One of the sliding pads that guide the sections of a telescopic aluminium column.

- Wall that carries it: 5 thick, two Ø6 holes, 18 apart across the slide.
- Between pad and wall lies a shim, 0.6 nominal, 0.1 to 1.0 possible.
- From the wall to the anodised face it slides on: 3.5.
- Nothing may stand out behind the wall.
- Room: 20.5 from the pad's middle toward the middle of the face, where a grease gun passes; 23 the other way on the wall, but only 21.6 on the face it slides on, where a thick corner begins.
- Load: 1,000 N on the face; drag up to 200 N along the slide.
- Motion: 300 mm at 33 mm/s, under a tenth of the time. The next section must slide over it without catching.
- Yearly need: 2,400.

Acetal slides well on anodised aluminium with little grease, and at 2,400 a year a small mould pays. The pad is 40 x 30 and 2.9 thick, which with the 0.6 shim fills the 3.5 gap. Its sides have 2° of draft.

The last 3 mm at each end fall away by 1 mm, as ramps that lead the next section on. That leaves 24 mm of flat, so 1,000 N presses with about 1 MPa.

Two studs moulded to the back take the drag. They are Ø6.1 for a press fit in the Ø6 holes, and hollow with a bore of about 2.9, so they can give as they enter and have no thick core to sink. At 200 N they see about 4 MPa in shear.

They are 5.0 long. Even over the thinnest shim they end 0.1 mm inside the wall, and over the thickest they still reach 4 mm into it and, less the 0.5 mm chamfer at their tips, hold in 3.5 mm.

CAD program (build123d, mm):

```python
"""Guide pad."""

from collections import namedtuple
from functools import cache
from build123d import *

SECTION_WALL = 5
PAD_W = 40
PAD_H = 30
PAD_T = 2.9
PAD_STUD = 6
PAD_STUDS = 18
SHIM_T = 0.6  # under each pad; picked from 0.1 to 1.0 so that the sections, as extruded, slide without play


def chamfered(rows):
    """Rows of (diameter, z) or (diameter, z, chamfer) as plain corners."""
    corners = []
    for k, row in enumerate(rows):
        here = Vector(row[0] / 2, row[1])
        sides = [Vector(n[0] / 2, n[1]) - here for n in (rows[k - 1], rows[(k + 1) % len(rows)])]
        corners += [here + side.normalized() * row[2] for side in sides] if len(row) > 2 else [here]
    return [(2 * c.X, c.Y) for c in corners]


def half_section(rows):
    return Face(Wire.make_polygon([(d / 2, 0, z) for d, z in chamfered(rows)]))


def turned(rows, at=Location(), mode=Mode.ADD):
    """Feature: a body of revolution about z."""
    add(Solid.revolve(half_section(rows), 360, Axis.Z).moved(at), mode=mode)


def prism(points, height, plane=Plane.XY, mode=Mode.ADD):
    add(Solid.extrude(Face(Wire.make_polygon([plane.from_local_coords(p) for p in points])), plane.z_dir * height), mode=mode)


def both(x):
    return (-x, x)


Pad = namedtuple("Pad", "width pitch stud")
LOWER_PAD = Pad(PAD_W, PAD_STUDS, PAD_STUD)


def pad_outline(p):
    with BuildSketch() as outline:
        RectangleRounded(p.width, PAD_H, 4)
    return outline.sketch


@cache
def make_pad(p):
    """Its studs are pressed into the wall and take the drag; its ramps lead the next section over it."""
    reach = SHIM_T + SECTION_WALL
    with BuildPart() as pad:
        extrude(pad_outline(p), -PAD_T, taper=2)
        for y in both(PAD_H / 2):
            prism([(y, -PAD_T), (0.8 * y, -PAD_T), (y, 1 - PAD_T)], p.width, Plane.YZ.offset(-p.width / 2), Mode.SUBTRACT)
        for x in both(p.pitch / 2):
            turned([(0, 0), (p.stud + 0.1, 0), (p.stud + 0.1, reach - 0.6, 0.5), (0, reach - 0.6)], Pos(x, 0))
            turned([(0, 0), (p.stud / 2 - 0.2, 0), (p.stud / 2, reach), (0, reach)], Pos(x, 0), Mode.SUBTRACT)
    return pad.part


result = make_pad(LOWER_PAD)
```
